At the top of a drone's mast sits a round satellite receiver with a compass in it, 66 mm across and 40 g, and this piece joins the two so that the compass can't turn on the mast. Take the mast's upper end as zero: the tube is 10 mm outside and 8 mm inside, with a 3.1 mm peg hole 6 mm down on the side at 0 degrees. The receiver has a flat base with three M3 inserts, 6 mm deep, on a 15 mm radius at 0, 105 and 255 degrees, and its lead leaves from the middle of the base and goes down the tube. Expect rain, spray and vibration; 300 a year.

The compass sits right on this piece, so it must not be magnetic. I choose 6061 aluminium, turned and anodised.

A flange 40 mm across and 2 mm thick carries the receiver. Three 3.4 mm holes repeat the uneven spacing of its inserts, so it can be screwed on in one heading only. An M3 by 6 screw from below then has 4 mm of thread in the insert. The flange stands clear round a 16 mm boss, so the screw heads have room.

The boss reaches 11 mm down over the tube, with a 10.1 mm socket for glue. An M3 thread through its wall, 6 mm below the tube's end, takes the peg screw that fixes the angle. Above the socket the bore narrows to 8 mm: the tube stops against that step, and the lead still passes.

The model, in build123d:

```python
"""Puck seat."""

import math
from build123d import *

UP = (Align.CENTER, Align.CENTER, Align.MIN)
CUT = Mode.SUBTRACT
CLEAR = {3: 3.4, 4: 4.5, 5: 5.5, 8: 9}
LEAD_IN = 0.5


def sin(a):
    return math.sin(math.radians(a))


def cos(a):
    return math.cos(math.radians(a))


MAST_D = 10
MAST_BORE = 8
MAST_BOSS = 16
MAST_PEG = 6
FOOT_SCREWS, PUCK_SCREWS = ([(r * cos(a), r * sin(a)) for a in (0, 105, 255)] for r in (11.5, 15))  # uneven, so that they fit one way only


def revolved(outside, inside=()):
    """The half section of a turned piece, from its outside and inside outlines (radius, z), both with z rising."""
    inside = inside or [(0, outside[0][1]), (0, outside[-1][1])]
    with BuildSketch(Plane.XZ) as section:
        Polygon(*outside, *reversed(inside), align=None)
    return section.sketch


SEAT_H = 11
SEAT_FLANGE = (40, 3)
MAST_FIT = MAST_D / 2 + 0.05
SEAT_OUTSIDE = [(MAST_BOSS / 2 - LEAD_IN, -SEAT_H), (MAST_BOSS / 2, LEAD_IN - SEAT_H), (MAST_BOSS / 2, 1), (SEAT_FLANGE[0] / 2, 1), (SEAT_FLANGE[0] / 2, SEAT_FLANGE[1])]
SEAT_INSIDE = [(MAST_FIT, -SEAT_H), (MAST_FIT, 0), (MAST_BORE / 2, 0), (MAST_BORE / 2, SEAT_FLANGE[1])]


def peg_hole(d, z):
    """A hole through the wall on the +x side."""
    with Locations(Location((0, 0, z), (0, 90, 0))):
        Cylinder(d / 2, MAST_BOSS, align=UP, mode=CUT)


with BuildPart() as seat:
    revolve(revolved(SEAT_OUTSIDE, SEAT_INSIDE))
    with Locations(PUCK_SCREWS):
        Hole(CLEAR[3] / 2)
    peg_hole(3, -MAST_PEG)

result = seat.part
```
